Pupils pull the feet off a walking robot and push them back on. The foot itself is a hollow plastic taper, open at the top; this part joins it to the leg.
- Datum: x = 0 at the leg's end face, x outward, z = 0 at the knee axis; mm.
- Leg: end face 20 high, from z = −10 to 10, with a vertical T-slot. Neck 11.4, head 15.2, depth 4.8, lips 1.9, with a 0.5 bevel at the mouth. A ridge 0.5 high crosses the middle 4.6 of its floor at z = 0, for a catch; its top is 0.4 and its flanks rise at 50°. The foot enters from below.
- Foot: top edge at z = −10.1, 22 deep × 27 wide with corners of 5.5, centred at x = −6.8. From there it tapers straight to 10.5 × 10.5 at z = −76. Walls are 2; the outer one is sunk 1.3 in the middle, over a width of 12.6 at the top edge, and 1.6 thick there. The joint with the foot is permanent.
- The floor pushes up on the foot, and the knee can load it with 1.5 N m.
- Any foot must fit any leg, without rattle.
- 18,000 a year.

The foot lies partly under the leg while the slot is in the leg's end, so this part is a plate in front of the end face with a plug below it. It is moulded in ABS, which is tough and glues well.

The plug reaches 12 mm into the foot, with a 0.15 mm gap for glue. It is cored from below to keep its walls even, and a rib stands under each prong of the rail.

The rail's two hooked prongs run up to z = 9.5, nearly the full height of the slot, because the knee's torque tries to pull one end of the rail out. Between them a spring tongue clicks over the ridge. The tongue is rooted at z = −12, below the foot's top edge, which gives it about 12.6 mm to bend. The foot's top edge at z = −10.1 meets the leg's underside, so the floor's push goes there and not into the catch. Eight crush ribs steady the rail: four take up the 0.2 mm of play at each side, and four the 0.25 mm behind it.

The part in build123d (millimetres):

```python
"""Foot clip. The plate that lies at the leg's end, with the rail, on a plug that is glued into the foot. No core could pass under the rail, so the seam at the shoulder parts the two"""

import math
from build123d import *

DRAFT, FIT_DRAFT = 1, 0.6
WALL = 2
THIN_WALL = 1.6
SLOT_NECK, SLOT_HEAD, SLOT_HEEL, SLOT_LIP, SLOT_DEPTH, SLOT_EDGE = 11.4, 15.2, 17.2, 1.9, 4.8, 0.5
SLIDE_PLAY, SIDE_PLAY = 0.25, 0.2  # between the two pieces' faces and again behind the rail; at each side
RIDGE_HIGH = 0.5
RIDGE_TOP = 0.4
RIDGE_FLANK = 50
RAIL_NECK, RAIL_HEAD, HEEL_WIDE = (wide - 2 * SIDE_PLAY for wide in (SLOT_NECK, SLOT_HEAD, SLOT_HEEL))
RAIL_CHANNEL, RAIL_BACK = 5.6, SLOT_DEPTH - SLIDE_PLAY
RAIL_TAIL, RAIL_STOP, RAIL_LEAD, RAIL_CHAMFER = 16, 10, 3.8, 0.5
RIB_CRUSH, RIB_LONG, RIB_RAMP, RIB_DEPTH = 0.1, 1.5, 0.8, 3.2
TONGUE_WIDE, TONGUE_THICK, TONGUE_ROOT, TONGUE_PRELOAD = (3.6, 2), (2.9, 1.8), 12, 0.25  # at its root and tip
TONGUE_BACK, BARB_TOP = SLOT_DEPTH - RIDGE_HIGH - 0.1, SLOT_DEPTH + TONGUE_PRELOAD
FOOT_TOP, FOOT_SHOULDER, FOOT_LONG, FOOT_AXIS = 9.5, -10.1, 76, -6.8
FOOT_DEEP, FOOT_WIDE, FOOT_CORNER, FOOT_TIP = 22, 27, 5.5, 10.5
FOOT_FACE = FOOT_AXIS + FOOT_DEEP / 2
PANEL_WIDE = 12.6
PANEL_DEEP = 1.3
PLUG_LONG, PLUG_ROOM, BOND_LINE, GATE_FLAT = 12, (12.2, 17), 0.15, 15.3


def lean(height, draft=DRAFT):
    return abs(height) * math.tan(math.radians(draft))


def oblong(wide, deep, corner, z, at=(0, 0)):
    with BuildSketch(Plane.XY.offset(z)) as outline:
        with Locations(at):
            RectangleRounded(wide, deep, corner) if corner else Rectangle(wide, deep)
    return outline.sketch


def polygon(points, plane=Plane.XY):
    with BuildSketch(plane) as outline:
        with BuildLine():
            Polyline(*points, close=True)
        make_face()
    return outline.sketch


def both_sides(half):
    """An outline that is symmetric in its first coordinate."""
    return [*half, *((-u, v) for u, v in reversed(half))]


def pad(wide, deep, corner, z0, z1, at=(0, 0), draft=DRAFT, mode=Mode.ADD):
    """A block or pocket that has its size at z0 and narrows by the draft toward z1."""
    k = lean(z1 - z0, draft)
    ends = [oblong(wide, deep, corner, z0, at), oblong(wide - 2 * k, deep - 2 * k, corner and max(corner - k, 0.2), z1, at)]
    return loft(ends, ruled=True, mode=mode) if draft else extrude(ends[0], z1 - z0, dir=(0, 0, 1), mode=mode)


def pocket(wide, deep, corner, z0, z1, at=(0, 0), draft=DRAFT):
    return pad(wide, deep, corner, z0, z1, at, draft, Mode.SUBTRACT)


def row(count, pitch):
    return [(k - (count - 1) / 2) * pitch for k in range(count)]


def flank(x):
    """How far the flank of the slot's ridge lies from its middle, at the depth x."""
    return RIDGE_TOP / 2 + (x - SLOT_DEPTH + RIDGE_HIGH) / math.tan(math.radians(RIDGE_FLANK))


def rail_draft(z):
    return lean(max(z + RAIL_STOP, 0), FIT_DRAFT)


def rail(tail=RAIL_TAIL, lead=RAIL_LEAD, heel=HEEL_WIDE):
    """The male slide as it lies in a slot, on a face at x = SLIDE_PLAY: two hooked prongs on a common heel, and between them a tapered spring tongue.
    The tongue is drawn free: the slot's floor bends it 0.25, and the ridge at z = 0 another 0.5."""
    def prong(z, side, head=RAIL_HEAD, nose=0):
        k, under, back = rail_draft(z), SLOT_LIP + nose / 2, RAIL_BACK - nose / 2
        inner, tip, neck = RAIL_CHANNEL / 2 + k, head / 2 - k - nose, (RAIL_NECK - nose) / 2 - k
        wing = [(-under, neck), (-under, tip - 0.2), (-under - 0.2, tip), (lean(tip - inner, FIT_DRAFT) - back, tip), (-back, inner)]
        return polygon([(x, side * y) for x, y in ((host, inner), (host, neck + SLOT_EDGE + host), (-SLOT_EDGE, neck), *wing)], Plane.XY.offset(z))

    def ribs(z, side, sunk):
        """Across the saw teeth on a prong's back and on its wing's tip."""
        x, y, inner, high = sunk - SLOT_DEPTH - RIB_CRUSH, SLOT_HEAD / 2 + RIB_CRUSH - sunk, RAIL_CHANNEL / 2 + rail_draft(z), 0.7
        teeth = [(x, inner), (x + high, inner), (x + high, inner + high)], [(-RIB_DEPTH, y), (-RIB_DEPTH, y - high), (-RIB_DEPTH - high, y - high)]
        return [polygon([(u, side * v) for u, v in tooth], Plane.XY.offset(z)) for tooth in teeth]

    (root, tip), crest, ramp, host = (thick - TONGUE_BACK for thick in TONGUE_THICK), flank(SLOT_DEPTH), RAIL_LEAD - RAIL_CHAMFER, SLIDE_PLAY + 0.3
    tongue = [(root + 0.5, -TONGUE_ROOT), (root, 0.8 - TONGUE_ROOT), (tip, ramp), (tip - 0.1, lead), (0.2 - TONGUE_BACK, lead), (-TONGUE_BACK, ramp),
              (-BARB_TOP, crest + 0.4), (-BARB_TOP, crest), (-TONGUE_BACK, crest - flank(BARB_TOP) + flank(TONGUE_BACK)), (-TONGUE_BACK, -TONGUE_ROOT)]
    widths = [(TONGUE_WIDE[0] / 2, -TONGUE_ROOT), (TONGUE_WIDE[1] / 2, ramp), (TONGUE_WIDE[1] / 2 - lean(lead - ramp), lead)]
    with BuildPart() as male:
        for side in (-1, 1):
            loft([prong(-RAIL_STOP, side), prong(lead - RAIL_CHAMFER, side), prong(lead, side, nose=RAIL_CHAMFER)], ruled=True)
            loft([prong(z, side, heel) for z in (-tail, -RAIL_STOP)], ruled=True)
            for z in (1.5 - RAIL_STOP, lead - RAIL_CHAMFER - RIB_RAMP - RIB_LONG - 0.1):
                steps = ((-RIB_RAMP, 0.6), (0, 0), (RIB_LONG, 0), (RIB_LONG + RIB_RAMP, 0.6))
                for sections in zip(*(ribs(z + along, side, sunk) for along, sunk in steps)):
                    loft(sections, ruled=True)
        pad(TONGUE_BACK + host, RAIL_CHANNEL, 0, -tail, -TONGUE_ROOT, ((host - TONGUE_BACK) / 2, 0), 0)
        with BuildPart():
            extrude(polygon(tongue, Plane.XZ), RAIL_CHANNEL, both=True)
            extrude(polygon(both_sides(widths), Plane.YZ), 2 * SLOT_DEPTH, both=True, mode=Mode.INTERSECT)
        k = lean(HEEL_WIDE)
        extrude(polygon([(0, -tail), (HEEL_WIDE, k - tail), (HEEL_WIDE, lead - k), (0, lead), (-HEEL_WIDE, lead - k), (-HEEL_WIDE, k - tail)], Plane.YZ), 2 * SLOT_DEPTH, both=True, mode=Mode.INTERSECT)
    return male.part


def foot_section(z, inset=0):
    """Across the foot at height z; its sides lean away from the parting."""
    t = (z - FOOT_SHOULDER) / (-FOOT_LONG - FOOT_SHOULDER)
    deep, wide, corner = (top + (tip - top) * t - inset for top, tip in ((FOOT_DEEP / 2, FOOT_TIP / 2), (FOOT_WIDE / 2, FOOT_TIP / 2), (FOOT_CORNER, FOOT_TIP / 2 - 0.6)))
    side = wide - lean(deep)
    with BuildSketch(Plane.XY.offset(z)) as section:
        with Locations((FOOT_AXIS, 0)):
            Polygon((deep, -side), (deep, side), (0, wide), (-deep, side), (-deep, -side), (0, -wide), align=None)
        fillet([v for v in section.vertices() if abs(v.X - FOOT_AXIS) > 0.1], corner)
    return section.sketch


def foot_face(z):
    """Where the foot's outer face lies at height z."""
    return FOOT_FACE - (FOOT_DEEP - FOOT_TIP) / 2 * max(FOOT_SHOULDER - z, 0) / (FOOT_LONG + FOOT_SHOULDER) - lean(max(z - FOOT_SHOULDER, 0))


def foot_room(end, play=0):
    """The hollow of the foot from its shoulder down to the height end, or with play what is glued into it."""
    with BuildPart() as room:
        loft([foot_section(z, WALL + play) for z in (FOOT_SHOULDER, end)], ruled=True)
        wall = [(foot_face(z) - PANEL_DEEP - THIN_WALL - play, z) for z in (FOOT_SHOULDER, end)]
        extrude(polygon([*wall, (FOOT_DEEP, end), (FOOT_DEEP, FOOT_SHOULDER)], Plane.XZ), FOOT_WIDE, both=True, mode=Mode.SUBTRACT)
    return room.part


def panel(*places):
    """A sunk panel with bevelled sides in the foot's outer face; each place is a height, the floor's width and its depth there."""
    def section(z, wide, deep):
        x = foot_face(z) - deep
        return polygon([(x + out, y) for y, out in both_sides([(wide / 2, 0), (wide / 2 + deep + 1, deep + 1)])], Plane.XY.offset(z))

    with BuildPart() as sunk:
        loft([section(*place) for place in places], ruled=True)
    return sunk.part


rise, end, lid = FOOT_TOP - FOOT_SHOULDER, FOOT_SHOULDER - PLUG_LONG, -TONGUE_ROOT - WALL
with BuildPart() as clip:
    steps = ((0, 0), (rise - 2, lean(rise - 2)), (rise, 2))
    loft([Pos(0, 0, up) * foot_section(FOOT_SHOULDER, inset) for up, inset in steps], ruled=True)
    back = [(SLIDE_PLAY, FOOT_SHOULDER), (SLIDE_PLAY + lean(rise, FIT_DRAFT), FOOT_TOP)]
    extrude(polygon([*back, (FOOT_DEEP, FOOT_TOP), (FOOT_DEEP, FOOT_SHOULDER)], Plane.XZ), FOOT_WIDE, both=True, mode=Mode.INTERSECT)
    add(panel((FOOT_SHOULDER, PANEL_WIDE, PANEL_DEEP), (FOOT_TOP, PANEL_WIDE + 2 * lean(rise), PANEL_DEEP)), mode=Mode.SUBTRACT)
    # The plug steps down to the root of the rail's tongue, has a flat for the gate's scar, and is cored from below, with a rib under each prong
    with BuildPart():
        add(foot_room(end, BOND_LINE))
        pad(2 * GATE_FLAT, 2 * FOOT_WIDE, 0, FOOT_SHOULDER, end, mode=Mode.INTERSECT)
        step = [(-RAIL_BACK, FOOT_SHOULDER), (-RAIL_BACK, -TONGUE_ROOT), (-FOOT_DEEP, -TONGUE_ROOT - lean(FOOT_DEEP)), (-FOOT_DEEP, FOOT_SHOULDER)]
        extrude(polygon(step, Plane.XZ), FOOT_WIDE, both=True, mode=Mode.SUBTRACT)
        pocket(SLOT_DEPTH + SLIDE_PLAY, RAIL_CHANNEL, 0, FOOT_SHOULDER, -TONGUE_ROOT, ((SLIDE_PLAY - SLOT_DEPTH) / 2, 0), 0)
        with BuildPart(mode=Mode.SUBTRACT):
            pad(*PLUG_ROOM, 2, end, lid, (FOOT_AXIS - (PANEL_DEEP + THIN_WALL - WALL) / 2, 0))
            for y in row(2, (RAIL_CHANNEL + RAIL_NECK) / 2):
                pocket(FOOT_DEEP, THIN_WALL, 0, FOOT_SHOULDER, end, (FOOT_AXIS, y), FIT_DRAFT)
    add(rail(TONGUE_ROOT + 1, FOOT_TOP, RAIL_HEAD))

result = clip.part
```
